- Needed: 1,000 a year of the wearing point for a lathe center that stands still while heavy work turns on it.
- Datum: the top of a pad, 3 mm across, in the middle of a blind socket in a steel body. The tip's base rests on it.
- Socket: 17.4 mm across, floor 0.1 mm below the datum, corner radius 0.5 mm, mouth 16.91 mm above the datum.
- From the mouth, the body's outside widens rearwards as a 60° cone. The tip must continue that cone forwards without a step.
- Work: greased 60° center holes, with mouths of 3 to 15 mm and pilots of 1 mm or more.
- Load: 5,000 N along the axis with 2,500 N sideways, in a hole with a 10 mm mouth and a 4 mm pilot, at 300 rpm.
- Coolant and abrasive grit reach the point.
- The cone will be ground back by 5 mm in service and must still cover 15 mm holes.

Rubbing under 5,000 N would soften a steel point, so the tip is tungsten carbide. It is pressed and sintered close to shape, because grinding a cone from rod would waste about 2.2 cm³ a piece.

A straight plug, 17.3 mm across and 17 mm long, stands behind the cone. Regrinding by 5 mm therefore leaves the carbide just as wide, with 12 mm still buried.

The plug is silver brazed, with 0.05 mm a side for the film. Its 0.6 mm base chamfer clears the socket's corner radius, which a square edge would hit. Air and flux would be trapped in a blind socket, so a flat 0.2 mm deep runs up the plug to the seam. It trims the cone only beyond 16.9 mm across, outside the largest hole.

The apex ends in a 0.6 mm flat. It enters a 1 mm pilot and is less fragile than a sharp point. Bending near the mouth of a 10 mm hole is 2,500 × 2.6 / 98 mm³ = 66 MPa, low for carbide.

The part in CadQuery (millimetres):

```python
"""Tip. Carbide plug and point along +Z, base at the origin."""

from math import radians, tan
import cadquery as cq

LENGTH = 181.0  # whole lathe center, steel body and tip
POINT_ANGLE = 60
POINT_FLAT_D = 0.6  # smallest end face that the grinder leaves
TIP_D = 17.3
PLUG_L = 17.0
PLUG_CHAMFER = 0.6  # clears the socket's corner
VENT_DEPTH = 0.2  # flat along the plug: lets air and flux out, and fills last


def cone_z(d):
    """Distance from the whole center's rear face, not the tip's base, at which the point is d across."""
    return LENGTH - (d - POINT_FLAT_D) / 2 / tan(radians(POINT_ANGLE / 2))


TIP_Z = cone_z(TIP_D) - PLUG_L
TIP_L = LENGTH - TIP_Z

tip = (
    cq.Workplane("XZ")
    .polyline([
        (0, 0),
        (TIP_D / 2 - PLUG_CHAMFER, 0),
        (TIP_D / 2, PLUG_CHAMFER),
        (TIP_D / 2, PLUG_L),
        (POINT_FLAT_D / 2, TIP_L),
        (0, TIP_L),
    ])
    .close()
    .revolve(360, (0, 0, 0), (0, 1, 0))
)

vent = (
    cq.Workplane("YZ")
    .workplane(offset=TIP_D / 2 - VENT_DEPTH)
    .rect(TIP_D, 2 * TIP_L)
    .extrude(TIP_D)
)

result = tip.cut(vent)
```
